In a toy's gearbox, this wheel turns the drive through a right angle. Datum: the point where its axis crosses the motor's; z along its own axis.

- It turns free on a fixed 1.5 mm steel pin, between stops at z -3.55 and 1.25.
- It is driven at 3:1 by an 8-tooth motor pinion of module 0.4, shifted by +0.3 module and 4.1 mm across its cut-back tips, which lies 3.0 to 5.55 mm from the wheel's axis.
- It drives a 24-tooth spur wheel of module 0.4, shifted by -0.4 module, 6.6 mm away, with its face from z -0.9 to 0.7. The ratio is 24:9.
- The pinion runs at 9,000 rpm, and the wheel carries up to 2 mN m.
- The gearbox is greased and leaves a radius of 5.9 mm.
- 200,000 a year.

Two sets of teeth on one pin, with forces of about 1 N, call for a single acetal moulding. It needs no joint between the gears and no bush on the steel.

The 24 driven teeth stand on the face of an 11.15 mm disc. At each radius their profile is the rack that the motor pinion rolls on there, so the face is kept short, from 4.65 to 5.5 mm radius. Their roots lie at z -2.2, 0.15 mm clear of the pinion's tips.

A 9-tooth pinion rises from the middle to z 1.1 and covers the full face of the next wheel. It is shifted by +0.4 module, which thickens its roots and matches the next wheel's shift at 6.6 mm. The bore is 1.6 mm with a lead-in for the pin. The gate sits in a 0.25 mm pocket on the back, where its scar cannot rub on the gearbox.

CAD program (CadQuery, mm):

```python
"""Crown wheel."""

import math
import cadquery as cq

MODULE, BACKLASH, SHIFT, MOTOR_SHIFT = 0.4, 0.08, 0.4, 0.3
MOTOR_TEETH = 8
CROWN_TEETH = 24
SMALL_TEETH = 9
CROWN_Z = -3.4
CROWN_ROOT = -2.2
CROWN_TIP = -1.38
CROWN_TOP = 1.1
GATE_R = 3.2
PIN_D = 1.5
UP = (0, 0, 1)
DOWN = (0, 0, -1)


def slope(degrees):
    return math.tan(math.radians(degrees))


def peg(at, way, d, length, draft):
    """A round boss or hole, d across at its start; it narrows by the draft, or widens if that is negative."""
    return cq.Solid.makeCone(d / 2, d / 2 - length * slope(draft), length, cq.Vector(at), cq.Vector(way))


def lead_in(at, way, d, size):
    """The chamfer at the mouth of a hole."""
    return peg(at, way, d + 2 * size, size + 0.05, 45)


def involute(angle):
    return math.tan(angle) - angle


def half_tooth(teeth, shift, radius):
    """Half the angle that a tooth spans at that radius; pressure angle 20 degrees."""
    pressure = math.radians(20)
    base = MODULE * teeth / 2 * math.cos(pressure)
    return (math.pi / 2 + 2 * shift * math.tan(pressure) - BACKLASH / MODULE / 2) / teeth + involute(pressure) - involute(math.acos(min(base / radius, 1)))


def spur(teeth, shift, z, high):
    """Involute teeth, the first along +x; shifted pinions have their tips cut back."""
    root, tip = MODULE * (teeth / 2 + shift - 1.25), MODULE * (teeth / 2 + shift + (0.82 if shift > 0 else 1))
    low = max(MODULE * teeth / 2 * math.cos(math.radians(20)), root + 0.08)
    middle = (low + tip) / 2

    def at(k, way, r):
        a = 2 * math.pi * k / teeth + way * half_tooth(teeth, shift, r)
        return r * math.cos(a), r * math.sin(a)

    gear = cq.Workplane("XY", origin=(0, 0, z)).moveTo(*at(0, -1, low))
    for k in range(teeth):
        gear = (
            gear.threePointArc(at(k, -1, middle), at(k, -1, tip))
            .lineTo(*at(k, 1, tip))
            .threePointArc(at(k, 1, middle), at(k, 1, low))
            .lineTo(*at(k, 1, root))
            .lineTo(*at(k + 1, -1, root))
            .lineTo(*at(k + 1, -1, low))
        )
    return gear.close().extrude(high)


def crown_tooth():
    """At each radius the tooth is the rack that the motor's pinion rolls on there."""
    sections, base = [], MODULE * MOTOR_TEETH / 2 * math.cos(math.radians(20))
    for radius in (4.65, 5.05, 5.5):
        rolling = radius * MOTOR_TEETH / CROWN_TEETH
        half = rolling * (math.pi / MOTOR_TEETH - half_tooth(MOTOR_TEETH, MOTOR_SHIFT, rolling)) - BACKLASH / 2
        lean = max(math.tan(math.acos(base / rolling)), 0.3)
        top, foot = max(half - (rolling + CROWN_TIP) * lean, 0.04), min(half + (-CROWN_ROOT - rolling) * lean, math.pi * radius / CROWN_TEETH - 0.08)
        points = [(radius, -foot, CROWN_ROOT), (radius, foot, CROWN_ROOT), (radius, top, CROWN_TIP), (radius, -top, CROWN_TIP)]
        sections.append(cq.Wire.makePolygon([cq.Vector(p) for p in points], close=True))
    return cq.Solid.makeLoft(sections, True)


def gate_pocket():
    """Keeps the gate's scar clear of the gearbox."""
    return peg((GATE_R, 0, CROWN_Z), UP, 2, 0.25, 20)


tooth = crown_tooth()
crown = cq.Workplane("XY").polarArray(0, 0, 360, CROWN_TEETH).eachpoint(lambda loc: tooth.moved(loc))

result = (
    cq.Workplane(obj=peg((0, 0, CROWN_ROOT), DOWN, 11.15, CROWN_ROOT - CROWN_Z, 2))
    .union(spur(SMALL_TEETH, SHIFT, CROWN_ROOT, CROWN_TOP - CROWN_ROOT))
    .union(crown)
    .cut(cq.Workplane(obj=gate_pocket()))
    .cut(cq.Workplane(obj=lead_in((0, 0, CROWN_Z), UP, PIN_D + 0.1, 0.3)))
    .cut(cq.Workplane("XY").cylinder(20, PIN_D / 2 + 0.05))
)
```
